A sensor lift's mast stands between two deck beams; this part carries one side of it on one beam. x is measured from the mast's mid-plane, y from its middle, z from the beam's top.
- Mast face at x 50: M5 threads at y ±43, z 16, 56 and 96. The crew unbolts these to change height. The face lies between two flanges that reach out to x 69; the nuts on their insides, and the screw ends that stick out of them, leave y ±57.7 free.
- Beam: three M8 bolts at x 238.5, y 0 and ±39, with a few millimetres of adjustment along x.
- A moving bar and rail pass down through x 53 to 92, y ±34.
- A cover hangs below on M4 screws from above, at (76, ±41), (101, ±41) and (113, ±17).
- Loads: 430 N vertical at the bolts, and 76 N m fore and aft.
- Overall reach at most x 300.
- Salt water; 120 a year.

The part is a short cantilever that must let a bar through its root, so I make it a trough: a floor on the beam and two cheeks that carry the bending past the hole. It is 3.42 mm 5052-H32, lasered, folded and anodised. The cheeks end in tabs that lie flat on the mast face and take the six M5. Their 5.5 mm holes end only 1.5 mm from the bends, less than half the sheet's thickness, and folding would pull them out of round if they were lasered to size. So they are lasered at 4 mm, and drilled to 5.5 mm after folding and before anodising. The program draws the finished part, so a flat pattern unfolded from it shows these six holes at 5.5 mm; they must be changed to 4 mm there before lasering.

The trough is 110 mm wide because the flat floor between the bends then just seats an M8 washer at y ±39. Cheeks reach 130 mm above the beam at the mast, step down to 101 mm at x 68 and slope from there to 23 mm at x 212, following the moment. A 48 mm hole lightens each. At that hole 430 N × 137 mm, over chords 68 mm apart, gives 870 N, about 6 MPa. The 76 N m weighs more: it pushes one cheek up and the other down, 107 mm apart, with 710 N each. 710 N × 137 mm / 68 mm is 1430 N in a chord of 73 mm², or 20 MPa. Together that is about 26 MPa, and the sheet yields at about 160.

The opening runs to x 107 and y ±35. Deck slots are 19 × 9 mm, long way along x.

CAD program (build123d, mm):

```python
"""Wing, drawn on the -x side of the mast, with the beam's top at z = 193. Turned half round, it serves the other beam."""

from build123d import *

SHEET, SHEET_R = 3.42, 4.3
FOLD = SHEET + SHEET_R
CLEAR = {3: 3.4, 4: 4.5, 5: 5.5, 6: 6.6}  # ISO 273 medium
WEB_X = 50
NUT_Y = 43
NUT_FIRST = 49
NUT_PITCH = 40
WING_TIP, WING_Y, WING_Z, WING_TOP = 267, 55, 193, 323
WING_LIP, WING_SLOPE_X, WING_NECK_X, WING_NECK_Z = 216, 212, 68, 294
WING_TAB_Y, WING_TAB_LOW, WING_ROWS = 35.5, 202, (4, 5, 6)
WING_FLOOR_X = 69  # the fold ends before the neck, which would strike the punch
WING_SCREWS = [(s * NUT_Y, NUT_FIRST + k * NUT_PITCH) for k in WING_ROWS for s in (-1, 1)]
CHEEK_HOLE, CHEEK_HOLE_X, CHEEK_HOLE_Z = 48, 101.5, 230.5
DECK_SLOT_X, DECK_SLOT_PITCH, DECK_SLOT_L, DECK_SLOT_W = 238.5, 39, 19, 9  # for M8 deck bolts
DECK_SLOTS = [(-DECK_SLOT_X, k * DECK_SLOT_PITCH) for k in (-1, 0, 1)]
WELL_X, WELL_Y = 107, 35  # the opening that the bar and the cable rail pass
SHROUD_SCREWS = [(x, s * y) for x, y in ((-76, 41), (-101, 41), (-113, 17)) for s in (-1, 1)]
FAR = 300


def outline(corners, plane=Plane.XY):
    """A polygon on a plane; a third number rounds its corner."""
    with BuildSketch(plane) as shape:
        Polygon(*[c[:2] for c in corners], align=None)
        for c in corners:
            if len(c) > 2:
                fillet(shape.vertices().sort_by_distance((c[0], c[1], 0))[0], c[2])
    return shape.sketch


def folded(face, t, r, plane=Plane.XY):
    """The section of a sheet with square folds; the metal lies to the left of the points."""
    points = [Vector(*p) for p in face]
    lefts = [Vector(0, 0, 1).cross(b - a).normalized() for a, b in zip(points, points[1:])]
    near, far = [face[0]], [tuple(points[0] + lefts[0] * t)[:2]]
    for p, a, b in zip(points[1:], lefts, lefts[1:]):
        outside, q = a.cross(b).Z > 0, p + (a + b) * t
        near.append((p.X, p.Y, r + t if outside else r))
        far.append((q.X, q.Y, r if outside else r + t))
    return outline([*near, face[-1], tuple(points[-1] + lefts[-1] * t)[:2], *reversed(far)], plane)


root = -WEB_X - FOLD
with BuildPart() as wing:
    extrude(folded([(-WING_Y, WING_TOP), (-WING_Y, WING_Z), (WING_Y, WING_Z), (WING_Y, WING_TOP)], SHEET, SHEET_R, Plane.YZ.offset(-WING_TIP)), WING_TIP + root)
    cheek = [(-WING_TIP, WING_Z), (-WING_FLOOR_X, WING_Z), (-WING_FLOOR_X, WING_TAB_LOW, 2), (root, WING_TAB_LOW), (root, WING_TOP), (-WING_NECK_X, WING_TOP, 6), (-WING_NECK_X, WING_NECK_Z, 10), (-WING_SLOPE_X, WING_LIP, 20), (-WING_TIP, WING_LIP, 6)]
    extrude(outline(cheek, Plane.XZ), FAR, both=True, mode=Mode.INTERSECT)
    for face in ([(root - 1, -WING_Y), (-WEB_X, -WING_Y), (-WEB_X, -WING_TAB_Y)], [(-WEB_X, WING_TAB_Y), (-WEB_X, WING_Y), (root - 1, WING_Y)]):
        extrude(folded(face, SHEET, SHEET_R, Plane.XY.offset(WING_TAB_LOW)), WING_TOP - WING_TAB_LOW)  # the tabs that lie on the web
    with BuildSketch(Plane.XZ):
        with Locations((-CHEEK_HOLE_X, CHEEK_HOLE_Z)):
            Circle(CHEEK_HOLE / 2)
    extrude(amount=FAR, both=True, mode=Mode.SUBTRACT)
    with BuildSketch(Plane.XY.offset(WING_Z)):
        RectangleRounded(2 * WELL_X, 2 * WELL_Y, 4)
        with Locations(*DECK_SLOTS):
            SlotOverall(DECK_SLOT_L, DECK_SLOT_W)
        with Locations(*SHROUD_SCREWS):
            Circle(CLEAR[4] / 2)
    extrude(amount=SHEET, mode=Mode.SUBTRACT)
    with BuildSketch(Plane.YZ.offset(-WEB_X)):
        with Locations(*WING_SCREWS):
            Circle(CLEAR[5] / 2)  # finished size: 4 in the flat pattern, drilled out after folding and before anodising
    extrude(amount=-SHEET, mode=Mode.SUBTRACT)

result = wing.part
```
